Outer cheek of the right-hand track, five a year. Datum: sprocket axle at the wheel side; x aft, z up.

- Sprocket bush: 34 mm outside, 24 long, about 1.5 kN at peak torque.
- Three axles at (−398, −140), (−258, −140), (−128, −55): 19.9 mm spigots, 8 long, M8 screws from outside.
- Belt rail: M8 screws at (−486, 59), (−192, 59).
- Tension slider on z −60: body 50 high and 25 deep, flange 70 high and 5.8 thick at the wheel side, moving between x −670 and −540. Its springs press a 25 mm washer aft at x −474, centred 12.5 mm out, with 670 N, and 1.7 kN in hard reversing. An M10 rod runs on to x −404.
- Slider's cover: M5 screws at (−700, −60 ± 17), (−636, −60 ± 38), (−564, −60 ± 38).

The belt's inside wraps radii of 80 at the sprocket, 140 at (−630, −60) and 60 at (−258, −140). Mud that gets inside must get out. Sea water.

The slider's 25 mm depth sets the thickness. Polyethylene sheet of that gauge is nearly weightless in the sea and is routed from both faces, with no tooling to pay for at five a year.

The outline follows the belt, 6 mm inside the upper run and 20 mm above the lower one. That gap lets mud and stones out.

A window 50.4 mm high guides the slider, and a recess 71 high and 6 deep holds its flange. Behind the window a 12 mm slot, 19 deep, clears the rod. Its mouth leaves about 270 mm² under the spring's washer, so the plastic sees 670 / 270 = 2.5 MPa, low enough for a lasting load, and 6.3 MPa briefly in hard reversing.

Axle spigots sit in blind 20 mm bores, 8.5 deep, and the screw heads sink into 17 × 10 mm seats. The sprocket's bush is pressed into a 34 mm through bore. The cover's screws carry little, so their M5 threads are cut in the plate, 14 mm deep.

The part in CadQuery (millimetres):

```python
"""Right outer plate.

x runs aft and y up (the brief's z). The sprocket's axle, the brief's datum, stands at x = 448, y = 240.
The finished plate's wheel side is z = 0 and its outer face z = -25.
"""

from math import asin, atan2, cos, hypot, pi, sin
import cadquery as cq

PITCH = {3: 0.5, 4: 0.7, 5: 0.8, 6: 1, 8: 1.25, 10: 1.5}
TAP_DRILL = {3: 2.5, 4: 3.3, 5: 4.2, 6: 5, 8: 6.8, 10: 8.5}
CLEAR = {3: 3.4, 4: 4.5, 5: 5.5, 6: 6.6, 8: 9, 10: 11}
SEAT_D, SEAT_DEPTH = 17, 10  # recess for an M8 head with its washer
LEAD = 0.8  # lead-in chamfer
OUTER_T = 25
BELT_T = 16
LUG_H = 24
PLATE_SETBACK = 6
MUD_GAP = 20
IDLER_R, SPROCKET_R, ROAD_R = 140, 80, 60
IDLER = (-182, LUG_H + BELT_T + IDLER_R)
SPROCKET = (448, IDLER[1] + IDLER_R - SPROCKET_R)
ROAD_WHEELS = [(x, LUG_H + BELT_T + ROAD_R) for x in (50, 190)]
AXLE_D = 30
AXLE_SPIGOT = (20, 8)
AXLE_BUSH = (AXLE_D, 34, 26, 42, 2)  # bore, outside, length, flange, its thickness; each flange is trapped between wheel and plate
FIXED_AXLES = [*ROAD_WHEELS, (320, 185)]  # the last is a spacer
RAIL_BOLTS = [(-38, 299), (256, 299)]
BLOCK_X, BLOCK_H, BLOCK_FLANGE, TAKE_UP, RUN_BACK = (-25, 45), 50, (70, 6), 15, 45
JACK_L, JACK_SUNK, JACK_SLOT, LOCK_NUT_T, JACK_NUT_T, JACK_WASHER = 160, 24, (12, 19), 5, 8.4, (10.5, 25, 4)
STACK_FREE = 39.6
STACK_FITTED = 32
JACK_NUT_AT = BLOCK_X[1] + 2 * LOCK_NUT_T + RUN_BACK + round(STACK_FREE - STACK_FITTED)
WINDOW_END = JACK_NUT_AT + JACK_NUT_T + STACK_FITTED + 2 * JACK_WASHER[2]
JACK_END = BLOCK_X[1] - JACK_SUNK + JACK_L
GUARD_SCREWS = [(x, j * z) for x, z in ((-70, 17), (-6, 38), (66, 38)) for j in (-1, 1)]


def bore(plate, spots, d, depth):
    """A seat with its lead-in."""
    return (
        plate.cut(cq.Workplane("XY").pushPoints(spots).circle(d / 2).extrude(depth))
        .faces("<Z")
        .edges("%CIRCLE")
        .filter(lambda e: abs(e.radius() - d / 2) < 1e-4)
        .chamfer(LEAD)
    )


def tap(face, spots, size, depth):
    """A blind thread, drilled two pitches deeper."""
    return (
        face.pushPoints(spots)
        .hole(size, depth)
        .pushPoints(spots)
        .hole(TAP_DRILL[size], depth + 2 * PITCH[size])
    )


def track_plate(thick):
    """The wheels' side is z = 0. The gap over the lower run lets mud and stones out."""
    x, z = IDLER
    top = z + IDLER_R - PLATE_SETBACK
    bottom = z - IDLER_R + MUD_GAP
    (ax, ay), ra = SPROCKET, SPROCKET_R - PLATE_SETBACK
    (bx, by), rb = ROAD_WHEELS[1], ROAD_R - MUD_GAP

    # direction from both wheels' centres to the sloping run between them
    angle = atan2(by - ay, bx - ax) + pi / 2 - asin((ra - rb) / hypot(bx - ax, by - ay))
    nx, ny = cos(angle), sin(angle)

    plate = (
        cq.Workplane("XY")
        .moveTo(x, top)
        .lineTo(ax, top)
        .tangentArcPoint((ax + ra * nx, ay + ra * ny), relative=False)
        .lineTo(bx + rb * nx, by + rb * ny)
        .tangentArcPoint((bx, bottom), relative=False)
        .lineTo(x, bottom)
        .tangentArcPoint((x, top), relative=False)
        .close()
        .extrude(thick)
    )

    front = BLOCK_X[0] - TAKE_UP - 6
    ways = [
        (front, WINDOW_END, BLOCK_H + 0.4, 6, thick),
        (front - 6, BLOCK_X[1] + RUN_BACK + 12, BLOCK_FLANGE[0] + 1, 6, BLOCK_FLANGE[1]),
        (WINDOW_END - 10, JACK_END + RUN_BACK + 6, JACK_SLOT[0], 5.5, JACK_SLOT[1]),
    ]
    for start, end, height, radius, depth in ways:
        plate = plate.cut(
            cq.Workplane("XY")
            .center(x + (start + end) / 2, z)
            .rect(end - start, height)
            .extrude(depth)
            .edges("|Z")
            .fillet(radius)
        )

    plate = bore(plate, [SPROCKET], AXLE_BUSH[1], thick)
    plate = bore(plate, FIXED_AXLES, AXLE_SPIGOT[0], AXLE_SPIGOT[1] + 0.5)
    return (
        plate.faces(">Z")
        .workplane(origin=(0, 0, 0))
        .pushPoints(FIXED_AXLES + RAIL_BOLTS)
        .cboreHole(CLEAR[8], SEAT_D, SEAT_DEPTH + thick - OUTER_T)
    )


def make_left_outer_plate():
    outer_face = track_plate(OUTER_T).faces(">Z").workplane(origin=(0, 0, 0))
    return tap(outer_face, [(IDLER[0] + x, IDLER[1] + z) for x, z in GUARD_SCREWS], 5, 14)


result = make_left_outer_plate().mirror("XY")
```
